- Closes a centrifuge rotor's lid by hand, carries the whole rotor, and houses its release button.
- Datum: the knob's underside, z = 0, on a washer 26 x 44 x 1.5 mm.
- Below it: lid 3.5 mm thick with a 25.4 mm hole, then a second such washer. The lid must stay on the knob and turn freely.
- Fixed nut: top face at z = -19.5, on which the knob must stop; M16 x 2 thread from 4 mm below that.
- Button: 25.7 mm across, 23 high, underside at z = 11, pushed down 8 mm to a stop. Under it a spring, 11 mm across and 20 long, and a 5.94 mm pin on the axis, retained by a clip at z = -32.5.
- Loads: 2 N m; 120 N upward.
- Steam at 121 °C.
- 600 a year.

All features are round and share one axis, so the knob is turned from 6061-T6 bar. A 71 mm rim over a 43 mm neck gives fingers a hold for both turning and lifting.

The 25 mm stem passes the lid and ends in a shoulder at z = -19.5. The shoulder lands on the nut, so the lid's position does not depend on the hand. Below it come a 4 mm relief and an M16 x 2 thread that engages over 9 mm, or 4.5 turns. A groove for a standard 25 mm circlip leaves the lid 0.3 mm of play between its washers, of which 0.1 mm is the circlip's own play in its groove.

The top is dished so that a thumb can follow the button down. The button's 26 mm bore ends at z = 3 and stops it after 8 mm. A 12 mm bore holds the spring, and a 6 mm bore guides the pin.

The part in OpenSCAD (millimetres):

```openscad
// Knob.

$fn = 128;

FLANGE_T = 8;
BOWL_H = 135;
BOWL_WALL = 2;
LID_GAP = 4;
YOKE_H = 112;
THREAD_D = 16;
LID_WALL = 3.5;
LID_BRIM = 10.5;
KNOB_D = 71;
KNOB_H = 32;
KNOB_RIM_H = 7;
KNOB_RIM_W = 3.5;
KNOB_ROUND = 1;
BASE_D = 48;
BASE_H = 6;
NECK_D = 43;
NECK_H = 11;
KNOB_DISH_D = 40;
KNOB_DISH_H = 19;
KNOB_DISH_WALL = 5;
STEM_D = 25;
RELIEF_D = 13;
RELIEF_L = 4;
THREAD_L = 13;
THREAD_LEAD = 1.5;
CLIP_GROOVE_D = 23.9;
CLIP_GROOVE_W = 1.3;
LID_PLAY = 0.2;
WASHER_T = 1.5;
BUTTON_D = 26;
BUTTON_H = 23;
BUTTON_PROUD = 2;
STROKE = 8;
PIN_D = 6;
SPRING_L = 20;
SPRING_WAY_D = 12;
YOKE_Z = FLANGE_T + BOWL_WALL;
HUB_Z = YOKE_Z + YOKE_H;
RIM_Z = FLANGE_T + BOWL_H;
LID_Z = RIM_Z + LID_GAP + LID_WALL - LID_BRIM;
KNOB_Z = LID_Z + WASHER_T;
STEM_L = KNOB_Z - HUB_Z;
BUTTON_SEAT = KNOB_H + BUTTON_PROUD - BUTTON_H;  // the button's underside, over the knob's base
CLIP_DROP = 2 * WASHER_T + LID_WALL + LID_PLAY;  // the circlip's groove, under the knob's base

rim = KNOB_D / 2;
end = -STEM_L - THREAD_L;
eps = 0.01;

function unit(v) = v / norm(v);

// Arc of radius r that rounds the corner p between its neighbours a and b
function rounded(a, p, b, r, steps = 16) =
    let (
        u = unit(a - p),
        v = unit(b - p),
        half = acos(u * v) / 2,
        inward = unit(u + v),
        centre = p + inward * r / sin(half),
        middle = atan2(-inward[1], -inward[0]),
        turn = u[0] * v[1] - u[1] * v[0] < 0 ? 1 : -1
    )
    [for (i = [0 : steps])
        let (angle = middle + turn * (90 - half) * (2 * i / steps - 1))
        centre + r * [cos(angle), sin(angle)]];

module half_profile() {
    base = [BASE_D / 2, BASE_H];
    neck = [NECK_D / 2, NECK_H];
    rim_low = [rim, KNOB_H - KNOB_RIM_H];
    rim_outer = [rim, KNOB_H];
    rim_inner = [rim - KNOB_RIM_W, KNOB_H];
    dish_edge = [rim - KNOB_RIM_W, KNOB_H - KNOB_DISH_WALL];

    difference() {
        polygon(concat(
            [
                [0, end],
                [THREAD_D / 2 - THREAD_LEAD, end],
                [THREAD_D / 2, end + THREAD_LEAD],
                [THREAD_D / 2, -STEM_L],
                [STEM_D / 2, -STEM_L],
                [STEM_D / 2, 0],
                [BASE_D / 2, 0],
                base
            ],
            rounded(base, neck, rim_low, KNOB_ROUND),
            [rim_low],
            rounded(rim_low, rim_outer, rim_inner, KNOB_ROUND),
            rounded(rim_outer, rim_inner, dish_edge, KNOB_ROUND),
            [
                dish_edge,
                [KNOB_DISH_D / 2, KNOB_DISH_H],
                [0, KNOB_DISH_H]
            ]
        ));
        for (groove = [[RELIEF_D, -STEM_L, RELIEF_L], [CLIP_GROOVE_D, -CLIP_DROP, CLIP_GROOVE_W]])
            translate([groove[0] / 2, groove[1] - groove[2]])
                square([STEM_D, groove[2]]);
    }
}

// Hole down from the dish's floor
module hole(d, depth) {
    translate([0, 0, KNOB_DISH_H - depth])
        cylinder(d = d, h = depth + eps);
}

module knob() {
    difference() {
        rotate_extrude() half_profile();
        hole(BUTTON_D, KNOB_DISH_H - BUTTON_SEAT + STROKE);  // its floor stops the button
        hole(SPRING_WAY_D, KNOB_DISH_H - BUTTON_SEAT + SPRING_L);
        hole(PIN_D, KNOB_DISH_H - end + eps);
    }
}

knob();
```
